Main housing half of an in-line mains surge arrester. Sizes in mm from mid-length (x), centre plane and underside.
- Lower shell: 38 wide, meets it at height 10 (8 beyond x ±46). Its tongues reach 11.5 high, 17.6 off centre. Its ends are open 28.6 wide, down to 1.3.
- Coupling inserts: flanges 2.5 thick. Socket 20 x 16.1, bottom at 4.5, front at x -66.5; plug 22.2 x 18.7, bottom at 2.6, front at x 67.3. Snap barbs catch at x ±45.75.
- Circuit board, 82 x 32, top at 6.6: hold it down. Parts reach 27.1; a buzzer near the middle must be heard.
- Our stirrup: 4.2 eyes, arms 26.8 apart inside; axis at x 61.8, height 14.5.
- Motor plug's stirrup: hooks 3.2 studs with 4 heads at x -60.1, height 14.5, bearing 13.1 off centre; 90 N a pair as they snap over, about 50 N from the gasket while locked.
- IP54, -20 to +70 °C; 30,000 a year.

Both inserts need an unbroken seat, so this shell carries the two necks whole and its end walls fill the lower shell's open ends. The seam then never crosses a neck. Flame-retardant polycarbonate is tough, insulates and welds to a lower shell of the same plastic.

It is injection moulded, with 2.5 mm walls in the body, down to about 1 mm round the insert flanges, and 1° of draft. The neck bores widen outward for end cores, and side slides free the pivot studs and the shallow panels below them. The socket neck is widest at stud height, where the mould parts, because the 4 mm heads would otherwise lock it in. Its sides are plain below that: panels sunk 0.2 mm into them would lock it in by as much, and the mould would need side slides here too.

The catch studs carry 45 N each, 1.6 mm out from the neck: 45 x 1.6 / 3.2 mm³ is about 23 MPa, well below yield. That is the brief peak as the hooks snap over. The gasket's steady 50 N leaves 25 x 1.6 / 3.2 = 12.5 MPa, close to the 14 MPa or so that polycarbonate bears for years at room temperature, and heat lowers that limit: age a locked pair at 70 °C and look for cracks at the stud roots before release. The pivot bosses measure 27.1 mm across, so the stirrup's arms pinch them by 0.15 mm a side and it stays where it is put.

Six ribs with small crush tips press the board down. Boards of 1.6 mm vary by 0.16 mm either way, so an overlap of only 0.04 mm would leave a thin one up to 0.12 mm loose. The tips therefore reach 0.3 mm below the board's nominal top: they still grip a thin board by 0.14 mm, and a thick one crushes them by 0.46 mm of their 0.7 mm length. A 20 mm disc of roof is thinned to about 1.2 mm to let the buzzer through without a hole.

The part in CadQuery (millimetres):

```python
"""Upper shell."""

from math import radians, tan
import cadquery as cq

BARREL_X, BARREL_R, HALF_W, HEIGHT, ARCH_R = 0.7, 49.7, 19, 33, 500
SHOULDER_RS = (7, 16)
EDGE_R = 3.5
SEAM_Z, STEP_X, STEP_Z, STEP_DRAFT = 10, 46, 8, 8
BAND_X, BAND_W, BAND_PITCH, BAND_DEPTH = -33.5, 2.7, 5.3, 0.25
DRAFT, CORE_DRAFT, SHUT_OFF = 1, 0.6, 3
WALL, PLAY, APRON_W = 2.5, 0.1, 28.4
TONGUE_T = 1.1
TONGUE_H = 1.5
TONGUE_Y = HALF_W - WALL + TONGUE_T / 2
RIB_X, RIB_Y, RIB_T, CRUSH_H, CRUSH = 37.5, 14, 1.1, 0.4, 0.3  # CRUSH grips even a board 0.16 thin
MEMBRANE_D, MEMBRANE_T, MEMBRANE_RIM = 20, 1.2, 3.5
SOCKET_X, SOCKET_W, SOCKET_TOP = -66.5, 23, 22.2
PLUG_X, PLUG_W, PLUG_TOP = 69.5, 25, 22.8
NECK_Z, NECK_R, BLEND_R, RIM_R = 1.4, 2.5, 1.5, 0.3
PANEL_L, SOCKET_PANELS, PLUG_PANELS = 12.8, (), ((6.5, 10.5, 0.2),)  # on the socket neck they would lock it in the mould
STUD_D, STUD_Z, STUD_R, WAIST_D, HEAD_L = 4, 14.5, 0.6, 3.2, 1.2
CATCH_X, CATCH_Y = SOCKET_X + 6.4, 15.3
PIVOT_X, PIVOT_Y, BOSS_D = PLUG_X - 7.7, 15.3, 6.4
SOCKET_SEAT, SOCKET_THROAT = (20.2, 4.4, 20.7), (19.4, 4.9, 19.7)
PLUG_SEAT, PLUG_THROAT, SEAT_R = (22.4, 2.5, 21.4), (21.6, 3.1, 20.3), 1.6
MATE_GAP, SQUEEZED_T = 0.7, 1.8  # between the necks, and of the gasket, when locked
BEAD_H = 1.1
FACE_X = PLUG_X + MATE_GAP - SQUEEZED_T - BEAD_H
FLANGE_T = 2.5
CLIP_T = 0.8
CLIP_Y = 14.2
PINCH = 0.15
BOARD_T = 1.6
BOARD_Z = 5
BOARD_TOP = BOARD_Z + BOARD_T


def slope(angle):
    return tan(radians(angle))


def window(width, bottom, top, radius=1.2):
    return (
        cq.Sketch()
        .push([(0, (bottom + top) / 2)])
        .rect(width, top - bottom)
        .reset()
        .vertices()
        .fillet(radius)
        .reset()
    )


def rounded(corners):
    """A polygon from (x, y, corner radius)."""
    sketch = cq.Sketch().polygon([corner[:2] for corner in [*corners, corners[0]]])
    for x, y, radius in corners:
        if radius:
            sketch = sketch.reset().vertices(cq.NearestToPointSelector((x, y, 0))).fillet(radius)
    return sketch.reset()


def hull(inset, floor):
    """The body's skin, set in by inset: arched on top, barrel-shaped at the ends, drafted both ways from the seam."""
    side = (
        cq.Sketch()
        .push([cq.Location((BARREL_X, SEAM_Z, 0), (0, 0, 1), 90)])
        .circle(BARREL_R - inset)
        .reset()
        .push([(0, HEIGHT - ARCH_R)])
        .circle(ARCH_R - inset, mode="i")
        .reset()
        .push([(0, floor + HEIGHT)])
        .rect(4 * BARREL_R, 2 * HEIGHT, mode="i")
    )
    for s, radius in zip((-1, 1), SHOULDER_RS):
        corner = cq.NearestToPointSelector((s * BARREL_R, HEIGHT, 0))
        side = side.reset().vertices(corner).fillet(radius - inset)
    side = side.reset()

    halves = []
    for way in (1, -1):
        low, high = (HALF_W - inset - way * (z - SEAM_Z) * slope(DRAFT) for z in (-1, HEIGHT + 1))
        drafted = (
            cq.Workplane("YZ", origin=(-2 * BARREL_R, 0, 0))
            .polyline([(-low, -1), (low, -1), (high, HEIGHT + 1), (-high, HEIGHT + 1)])
            .close()
            .extrude(4 * BARREL_R)
        )
        keep = cq.Workplane(origin=(0, 0, SEAM_Z + way * HEIGHT)).box(4 * BARREL_R, 4 * HALF_W, 2 * HEIGHT)
        halves.append(
            cq.Workplane("XZ", origin=(0, HALF_W + 1, 0))
            .placeSketch(side)
            .extrude(2 * (HALF_W + 1))
            .intersect(drafted)
            .edges()
            .filter(lambda e: abs(e.Center().y) > 1 and e.Center().z > floor + 1)
            .fillet(EDGE_R - inset)
            .intersect(keep)
        )
    return halves[0].union(halves[1])


def bands(floor):
    """The three shallow grooves round the body, down to the given skin."""
    return (
        cq.Workplane(origin=(BAND_X, 0, SEAM_Z))
        .rarray(BAND_PITCH, 1, 3, 1)
        .box(BAND_W, 3 * HALF_W, 2 * HEIGHT)
        .cut(floor)
    )


def bulkhead_x(z):
    return STEP_X - (z - NECK_Z) * slope(DRAFT)


def apron_y(z):
    return APRON_W / 2 + (z - NECK_Z) * slope(SHUT_OFF)


def step_x(z):
    return STEP_X + (SEAM_Z - z) * slope(STEP_DRAFT)


def aprons():
    """The room of the upper shell's end walls, which reach down round the necks."""
    return (
        cq.Workplane(origin=(bulkhead_x(NECK_Z) + BARREL_R / 2, 0, NECK_Z))
        .rect(BARREL_R, 2 * apron_y(NECK_Z))
        .transformed(offset=(bulkhead_x(HEIGHT) - bulkhead_x(NECK_Z), 0, HEIGHT - NECK_Z))
        .rect(BARREL_R, 2 * apron_y(HEIGHT))
        .loft(ruled=True)
        .mirror("YZ", union=True)
    )


def over_seam():
    """All that lies above the stepped seam."""
    half = [(STEP_X, SEAM_Z, 0), (step_x(STEP_Z), STEP_Z, 0.6),
            (2 * BARREL_R, STEP_Z, 0), (2 * BARREL_R, 2 * HEIGHT, 0)]
    return (
        cq.Workplane("XZ", origin=(0, 3 * HALF_W, 0))
        .placeSketch(rounded(half + [(-x, z, radius) for x, z, radius in half[::-1]]))
        .extrude(6 * HALF_W)
        .union(aprons())
    )


def upper_room():
    top = SEAM_Z + TONGUE_H + PLAY
    reach = TONGUE_Y + TONGUE_T / 2 + PLAY
    rebate = (  # rebate for the tongues
        cq.Workplane("XZ", origin=(0, reach, 0))
        .polyline([(-STEP_X, SEAM_Z), (STEP_X, SEAM_Z), (step_x(top), top), (-step_x(top), top)])
        .close()
        .extrude(2 * reach)
    )
    return hull(WALL, 0).union(rebate).cut(aprons())


def neck_bore(x, seat, depth, throat):
    """The seat for an insert's flange and the throat behind it."""
    inward = -x / abs(x)

    def facing_in(at):
        return cq.Workplane(cq.Plane((at, 0, 0), (0, inward, 0), (inward, 0, 0)))

    behind = (
        facing_in(x + inward * depth)
        .placeSketch(window(*throat))
        .extrude(abs(x) - depth - STEP_X + 1, taper=CORE_DRAFT)
    )
    return (
        facing_in(x)
        .placeSketch(window(*seat, radius=SEAT_R))
        .extrude(depth, taper=CORE_DRAFT)
        .union(behind)
    )


NECKS = ((SOCKET_X, SOCKET_W, SOCKET_TOP, STUD_Z, SOCKET_PANELS), (PLUG_X, PLUG_W, PLUG_TOP, SEAM_Z, PLUG_PANELS))
BORES = ((SOCKET_X, SOCKET_SEAT, FLANGE_T, SOCKET_THROAT), (PLUG_X, PLUG_SEAT, PLUG_X - FACE_X + FLANGE_T, PLUG_THROAT))


def studs(x, profile):
    """A pair of studs through a neck, from (radius, y, corner radius) out to the tip."""
    half = [*profile, (0, profile[-1][1], 0)]
    return (
        cq.Workplane(origin=(x, 0, STUD_Z))
        .placeSketch(rounded([(r, -y, radius) for r, y, radius in half[::-1]] + half))
        .revolve(360, (0, 0, 0), (0, 1, 0))
    )


boss_y = CLIP_Y - CLIP_T + PINCH
shell = hull(0, NECK_Z)
for x, width, top, widest, panels in NECKS:
    low, high = (width / 2 - abs(z - widest) * slope(DRAFT) for z in (NECK_Z, top))
    neck = (
        cq.Workplane("YZ", origin=(x, 0, 0))
        .placeSketch(rounded([(low, NECK_Z, 0), (width / 2, widest, 0), (high, top, NECK_R),
                              (-high, top, NECK_R), (-width / 2, widest, 0), (-low, NECK_Z, 0)]))
        .extrude(-x / 2)
    )
    # where the neck meets the barrel
    root = cq.selectors.BoxSelector(
        (x / 2, -width / 2 - PLAY, NECK_Z + 1),
        (x / abs(x) * (BARREL_R + 1), width / 2 + PLAY, top + PLAY),
    )
    shell = shell.union(neck).edges(root).fillet(BLEND_R)
    shell = (
        shell.edges()
        .filter(lambda e: abs(e.Center().x - x) < PLAY and e.Center().z > NECK_Z + 1)
        .fillet(RIM_R)
    )
    for z0, z1, depth in panels:
        shell = shell.cut(
            cq.Workplane(origin=(x, 0, (z0 + z1) / 2))
            .rarray(1, width, 1, 2)
            .box(2 * PANEL_L, 2 * depth, z1 - z0)
        )

shell = (
    shell
    .union(studs(CATCH_X, [(WAIST_D / 2 + STUD_R + PLAY, SOCKET_W / 2 - PLAY, 0), (WAIST_D / 2, SOCKET_W / 2 + PLAY, STUD_R),
                           (WAIST_D / 2, CATCH_Y - HEAD_L, 1), (STUD_D / 2, CATCH_Y - 0.4, 0), (STUD_D / 2, CATCH_Y, 0.2)]))
    .union(studs(PIVOT_X, [(BOSS_D / 2, boss_y, 0.3), (STUD_D / 2, boss_y, 0), (STUD_D / 2, PIVOT_Y, STUD_R)]))
    .cut(bands(hull(BAND_DEPTH, 0)))
    .intersect(over_seam())
    .cut(upper_room())
)
for bore in BORES:
    shell = shell.cut(neck_bore(*bore))

# the roof is thinned over the buzzer
thinning = WALL - MEMBRANE_T + 2 * PLAY
shell = shell.cut(
    cq.Workplane(obj=cq.Solid.makeCone(
        MEMBRANE_D / 2 + MEMBRANE_RIM, MEMBRANE_D / 2, thinning,
        pnt=cq.Vector(0, 0, HEIGHT - MEMBRANE_T - PLAY - thinning),
    ))
)

# ribs whose crush tips hold the board down
spread = 2 * HEIGHT * slope(CORE_DRAFT)
tip = cq.Solid.makeCone(0.2, 0.45, CRUSH_H + CRUSH, pnt=cq.Vector(0, RIB_Y + 0.8, BOARD_TOP - CRUSH))
rib = (
    cq.Workplane(origin=(0, RIB_Y + 2, BOARD_TOP + CRUSH_H))
    .rect(RIB_T, 4)
    .workplane(offset=HEIGHT)
    .rect(RIB_T + spread, 4 + spread)
    .loft(ruled=True)
    .union(cq.Workplane(obj=tip))
)
clearance = (
    cq.Workplane(origin=(0, HALF_W, BOARD_TOP))
    .rect(2 * STEP_X, 2 * WALL + 1.5)
    .extrude(SEAM_Z + TONGUE_H + 2 * PLAY - BOARD_TOP, taper=SHUT_OFF)
)
ribs = (
    rib.union(rib.translate((-RIB_X, 0, 0)))
    .union(rib.translate((RIB_X, 0, 0)))
    .cut(clearance)
    .mirror("XZ", union=True)
    .intersect(hull(WALL / 2, 0))
)

result = shell.union(ribs)
```
